Between the cheeks of a robot's forearm, 98 mm apart, swings a housing that holds the last motor. The datum is where the bend axis crosses the tool axis. On one side, 45 mm out, a reducer output of Ø62 drives it through eight M4 on Ø46, with up to 73 N m. On the other side, a Ø65 bearing ring 7 mm wide lies from 39 to 46 mm and must be free to float, and a cable tube's Ø60 flange is pressed in at 33 mm. In front, at 46 mm, an adapter seats with a Ø80 spigot 7 mm long, sealed by an O-ring, and four M4 on Ø70. A Ø3 dowel clocks it, 5 mm deep in the housing, 35 mm from the tool axis and 12° up from the bearing's side. To zero the bend, a gauge blade enters a 5 mm notch at the top of the reducer's cheek and one in the housing's end beside it. The motor reaches 98 mm back from the adapter's seat: 60 mm square with corners at Ø77, the last 17 mm Ø54. The fork's root is 78 mm behind the axis. Splashed coolant; 1,000 a year.

Two crossing cylinders enclose all this closely: Ø86 along the tool axis and Ø78 across, 94 mm long, with 2 mm left to each cheek. The rear edge is rounded by 8 mm, so it passes the fork's root by about 5 mm.

I sand cast it in A356 round one core and mill it from three sides. The motor's pocket is 62 mm square and milled, because only about 3.5 mm of wall remains at its corners. Round the Ø80 spigot the wall is 3 mm, with a flared mouth for the O-ring.

The reducer alone locates the wrist, by a pilot 2 mm deep. Its eight screws bear on an 8 mm wall and hold 8 × 6.1 kN × 0.12 × 23 mm = 135 N m by friction. They go in from the far side, through a Ø56 bore, before the motor is fitted. The bearing's seat there is 9 mm deep, which gives the ring 1 mm of float each way.

The part in CadQuery (millimetres):

```python
"""Wrist body."""

import math
import cadquery as cq

LEAD = 0.5  # lead-in chamfers
FUNNEL = 1.5  # length of the 30 degree lead-in that an O-ring passes
PITCH = {4: 0.7}  # ISO 261, coarse
CLEAR = {4: 4.5}  # ISO 273, medium
ZERO_NOTCH = 5  # width and depth; with an axis at 0, a gauge blade enters the notches on both sides of its seam
WRIST_R, WRIST_REAR, WRIST_FRONT, WRIST_HUB_R, WRIST_HALF = 43, -61, 46, 39, 47
PILOT = 2
ADAPTER_SPIGOT = (80, 7)
BEARING = (50, 65, 7)
BEARING_FLOAT = 1  # room on each side of the J5 bearing's outer ring
REEL_Y = 33
REEL_FLANGE = (60, 4.5)

MOTOR_FRAME = 60
MOTOR_LENGTHS = (54, 27)  # stator, brake
WAVE_J5_OUTPUT, WAVE_J5_OUT_PCD, WAVE_J5_OUT_COUNT = 62, 46, 8
WAVE_J6_PCD = 70
DOWEL_D, DOWEL_LENGTH, DOWEL_R, DOWEL_ANGLE = 3, 10, 35, 12

J5_OUTPUT_Y = PILOT - WRIST_HALF
WRIST_WALL = 8  # under the heads of the J5 output screws
WRIST_RIM = WRIST_FRONT + ADAPTER_SPIGOT[1] - 0.3  # the adapter seats on the floor of its recess
POCKET_DEPTH = sum(MOTOR_LENGTHS) + 3

# Barrel along X, with the hub of the J5 axis across it
start = WRIST_REAR - 1
hub = cq.Workplane("XZ", origin=(0, WRIST_HALF, 0)).circle(WRIST_HUB_R).extrude(2 * WRIST_HALF)
wrist = (
    cq.Workplane("YZ", origin=(start - 1, 0, 0))
    .circle(WRIST_R)
    .extrude(WRIST_RIM - start + 1)
    .edges("<X")
    .fillet(8)
    .union(hub)
    .edges("not (%LINE or %CIRCLE)")
    .fillet(3)
)

# Draft on the rear end
draft = (
    cq.Workplane("XZ")
    .polyline([(start, 0), (start + 1, 50), (start - 2, 50), (start - 2, -50), (start + 1, -50)])
    .close()
    .extrude(50, both=True)
)
wrist = wrist.cut(draft)

# Motor pocket, and the room round the encoder
pocket_floor = WRIST_FRONT - POCKET_DEPTH
pocket = (
    cq.Workplane("YZ", origin=(pocket_floor, 0, 0))
    .rect(MOTOR_FRAME + 2, MOTOR_FRAME + 2)
    .extrude(POCKET_DEPTH + 1)
    .edges("|X")
    .fillet(10.5)
)
encoder_start = WRIST_REAR + 6
encoder_room = (
    cq.Workplane("YZ", origin=(encoder_start, 0, 0))
    .circle(72 / 2)
    .extrude(pocket_floor + 2 - encoder_start)
)
wrist = wrist.cut(pocket).cut(encoder_room)

# Adapter recess with its O-ring lead-in
spigot_r = ADAPTER_SPIGOT[0] / 2
flare = FUNNEL * math.tan(math.radians(30))
adapter_recess = (
    cq.Workplane("XY")
    .polyline([
        (WRIST_FRONT, 0),
        (WRIST_FRONT, spigot_r),
        (WRIST_RIM - FUNNEL, spigot_r),
        (WRIST_RIM, spigot_r + flare),
        (WRIST_RIM, 0),
    ])
    .close()
    .revolve(360, (0, 0), (1, 0))
)
wrist = wrist.cut(adapter_recess)

# Seat of the J5 drive
output_r = WAVE_J5_OUTPUT / 2
drive_seat = (
    cq.Workplane("XY")
    .polyline([
        (0, -WRIST_HALF),
        (output_r + LEAD, -WRIST_HALF),
        (output_r, -WRIST_HALF + LEAD),
        (output_r, J5_OUTPUT_Y),
        (0, J5_OUTPUT_Y),
    ])
    .close()
    .revolve(360, (0, 0), (0, 1))
)

# Stepped bore for the J5 bearing, the reel and the cables
bearing_r = BEARING[1] / 2
bearing_floor = WRIST_HALF - BEARING[2] - 2 * BEARING_FLOAT
reel_r = REEL_FLANGE[0] / 2
wall_y = J5_OUTPUT_Y + WRIST_WALL
bearing_seat = (
    cq.Workplane("XY")
    .polyline([
        (0, WRIST_HALF),
        (bearing_r + LEAD, WRIST_HALF),
        (bearing_r, WRIST_HALF - LEAD),
        (bearing_r, bearing_floor),
        (reel_r + LEAD, bearing_floor),
        (reel_r, bearing_floor - LEAD),
        (reel_r, REEL_Y),
        (28, REEL_Y),
        (28, wall_y),
        (12 + LEAD, wall_y),
        (12, wall_y - LEAD),
        (12, -WRIST_HALF - 1),
        (0, -WRIST_HALF - 1),
    ])
    .close()
    .revolve(360, (0, 0), (0, 1))
)
wrist = wrist.cut(drive_seat).cut(bearing_seat)

# Tapped holes, drilled three pitches deeper than their thread
front = cq.Workplane("YZ", origin=(WRIST_FRONT, 0, 0))
wrist = (
    wrist.copyWorkplane(front)
    .polarArray(WAVE_J6_PCD / 2, 0, 360, 4)
    .hole(4, 11)
    .copyWorkplane(front)
    .polarArray(WAVE_J6_PCD / 2, 0, 360, 4)
    .hole(4 - PITCH[4], 11 + 3 * PITCH[4])
)

# Dowel hole, reamed H7; the drill goes 1 mm further
angle = math.radians(DOWEL_ANGLE)
dowel_at = [(DOWEL_R * math.cos(angle), DOWEL_R * math.sin(angle))]
wrist = (
    wrist.copyWorkplane(front)
    .pushPoints(dowel_at)
    .hole(DOWEL_D, DOWEL_LENGTH / 2)
    .copyWorkplane(front)
    .pushPoints(dowel_at)
    .hole(DOWEL_D - 0.2, DOWEL_LENGTH / 2 + 1)
)

# J5 output screws
wrist = (
    wrist.copyWorkplane(cq.Workplane("XZ", origin=(0, J5_OUTPUT_Y, 0)))
    .polarArray(WAVE_J5_OUT_PCD / 2, 0, 360, WAVE_J5_OUT_COUNT)
    .hole(CLEAR[4], WRIST_WALL + 1)
)

# Zeroing notch: a slot that runs out through the rim
wrist = (
    wrist.copyWorkplane(cq.Workplane("XZ", origin=(0, -WRIST_HALF, 0)))
    .center(0, WRIST_HUB_R - 1.5 + ZERO_NOTCH / 2)
    .slot2D(2 * ZERO_NOTCH, ZERO_NOTCH, 90)
    .cutBlind(-ZERO_NOTCH)
)

result = wrist
```
